One handwheel turns two screw jacks through a long shaft, and we need the coupling between that shaft and each jack. Both shafts are 10 mm in diameter and in line.

Take the end of the jack's shaft as zero. Its last 25 mm stand free of the gearbox, and a flat 1 mm deep covers the last 20 mm. The long shaft begins 2 mm further on and has a similar flat from 36 to 50 mm. Both flats face up.

Torque is at most 2 N m, by hand, in both directions, a few turns at a time. The coupling must come apart for service without moving the jacks. Hands pass close by, so nothing should stick out. The machine takes two, and one machine is built a year.

Hand torque and two aligned shafts need no flexible coupling, so this is a plain rigid sleeve. I turn it from free-cutting steel and blacken it.

The bore is reamed to 10 mm right through, with a lead-in at each end. The 80 mm length takes 24 mm of the jack's shaft and 54 mm of the long one. That leaves 1 mm to the gearbox, to be set at fitting, so that the turning sleeve doesn't rub on it. With its screws loosened, the sleeve slides back along the long shaft and frees the jack.

Two M6 set screws, 12 mm from the ends, land on the flats at 12 and 44 mm from the end of the jack's shaft. At 2 N m the force at the shaft's surface is 2 / 0.005 = 400 N.

The outside is 32 mm, which gives each screw an 11 mm wall to thread into. A 12 mm screw on its flat then ends flush with the surface. Chamfers of 3 mm take the edges off the ends.

The part in build123d (millimetres):

```python
"""Shaft sleeve. z = 0 is its end on the long shaft; the jack's shaft ends at z = 56, and +X faces up."""

from build123d import *

UP = (0, 0, 1)
DOWN = (0, 0, -1)
RIGHT = (1, 0, 0)
BACK = (0, 1, 0)
ORIGIN = (0, 0, 0)
LEAD_IN = 0.5
SHAFT_D = 10
SLEEVE_L = 80
SLEEVE_SCREW = 12
CUT = Mode.SUBTRACT


def facing(point, way=UP, x=None):
    """A place at point whose Z runs along way."""
    return Plane(origin=point, z_dir=way, x_dir=x or (BACK if abs(Vector(way).X) > 0.9 else RIGHT)).location


def turned(profile, mode=Mode.ADD):
    """A profile of (radius, z) or (radius, z, corner radius), revolved about Z."""
    with BuildSketch(Plane.XZ) as sketch:
        Polygon(*[p[:2] for p in profile], align=None)
        for u, v, radius in (p for p in profile if len(p) == 3):
            fillet(sketch.vertices().sort_by_distance((u, v, 0))[0], radius)
    revolve(sketch.sketch, Axis.Z, mode=mode)


def drilled(points, way, d, depth):
    """Holes at points on a face that looks along way."""
    with Locations(*[facing(p, way) for p in points]):
        Cylinder(d / 2, depth, align=(Align.CENTER, Align.CENTER, Align.MAX), mode=CUT)


def countersunk(points, way, d, mouth):
    """A 90 degree cone at the mouth of holes."""
    with Locations(*[facing(p, way) for p in points]):
        Cone(d / 2, mouth / 2, (mouth - d) / 2, align=(Align.CENTER, Align.CENTER, Align.MAX), mode=CUT)


def reamed(points, way, d, depth):
    """H7 holes with a lead-in."""
    drilled(points, way, d, depth)
    countersunk(points, way, d, d + 2 * LEAD_IN)


with BuildPart() as part:
    turned([(0, 0), (13, 0), (16, 3), (16, SLEEVE_L - 3), (13, SLEEVE_L), (0, SLEEVE_L)])
    reamed([ORIGIN], DOWN, SHAFT_D, SLEEVE_L)
    countersunk([(0, 0, SLEEVE_L)], UP, SHAFT_D, SHAFT_D + 2 * LEAD_IN)
    drilled([(16, 0, z) for z in (SLEEVE_SCREW, SLEEVE_L - SLEEVE_SCREW)], RIGHT, 6, 16)

result = part.part
```
